- Holds in place: a 15.5 kg battery pack, 182 × 270 mm in plan, with all edges rounded to 4 mm. A separate strap holds it down.
- Datum: the pack's centre, on top of the vehicle's base plate.
- The base plate has an opening of 120 × 236 mm below the pack, and M4 threads at ±73, ±100 mm.
- Frame plates stand round the pack and leave 199 × 296 mm.
- The pack is lifted straight out by its handles and must find its place again without looking.
- Load: the pack's weight, and 1 m/s² sideways in braking.
- Grit comes up from the floor through the opening.
- Nothing may press into the pack's underside.
- 400 vehicles a year, one in each.

Braking pushes the pack sideways with only 15.5 × 1 = 16 N, so low lips are enough to locate it. The tray is laser-cut from 3 mm 5052-H32, which bends without cracking and needs no paint, and its four lips are bent up.

The lips are 30 mm high and leave 1 mm round the pack. That is close enough to place it and loose enough to lift it straight out. The inside bend radius is 4 mm, the same as the pack's edges, so the pack sits on the floor of the tray and doesn't ride up on the bends. The corners are left open, so the lips need no welding.

Outside, the tray measures 190 × 278 mm and fits between the frame plates. Its floor is unbroken across the base plate's opening and keeps grit off the pack.

Four M4 screws go in from above. Their holes are countersunk, so no head touches the pack.

The part in CadQuery (millimetres):

```python
"""Battery tray."""

import cadquery as cq

BASE_Z, FRAME_T = 22, 10
FLOOR = BASE_Z + FRAME_T
BATTERY_SIZE = (182, 270, 164)
BATTERY_TRAY_SCREWS = (146, 200)
BATTERY_TRAY_R = 4
CLEAR = {3: 3.4, 4: 4.5, 5: 5.5, 6: 6.6, 8: 9}
SINK = 2.24  # a countersunk head's diameter over its thread's, ISO 10642


def strip(width, length, height, t, r):
    """A strip along y with both sides bent up; r is the inside radius."""
    outside = (
        cq.Workplane("XY")
        .box(width, length, height, centered=(True, True, False))
        .edges("|Y and <Z")
        .fillet(r + t)
    )
    inside = (
        cq.Workplane("XY", origin=(0, 0, t))
        .box(width - 2 * t, length, height, centered=(True, True, False))
        .edges("|Y and <Z")
        .fillet(r)
    )
    return outside.cut(inside)


BATTERY_Z = FLOOR + 3


def make_battery_tray():
    """Four lips locate the pack; drawn about the pack's centre."""
    t, (x, y) = BATTERY_Z - FLOOR, (v / 2 + 4 for v in BATTERY_SIZE[:2])
    side_lips = strip(2 * x, 2 * (y - 22), 30, t, BATTERY_TRAY_R)
    end_lips = strip(2 * y, 2 * (x - 22), 30, t, BATTERY_TRAY_R).rotate((0, 0, 0), (0, 0, 1), 90)
    return (
        side_lips.union(end_lips)
        .copyWorkplane(cq.Workplane("XY", origin=(0, 0, t)))
        .rarray(*BATTERY_TRAY_SCREWS, 2, 2)
        .cskHole(CLEAR[4], SINK * 4, 90)
    )


result = make_battery_tray()
```
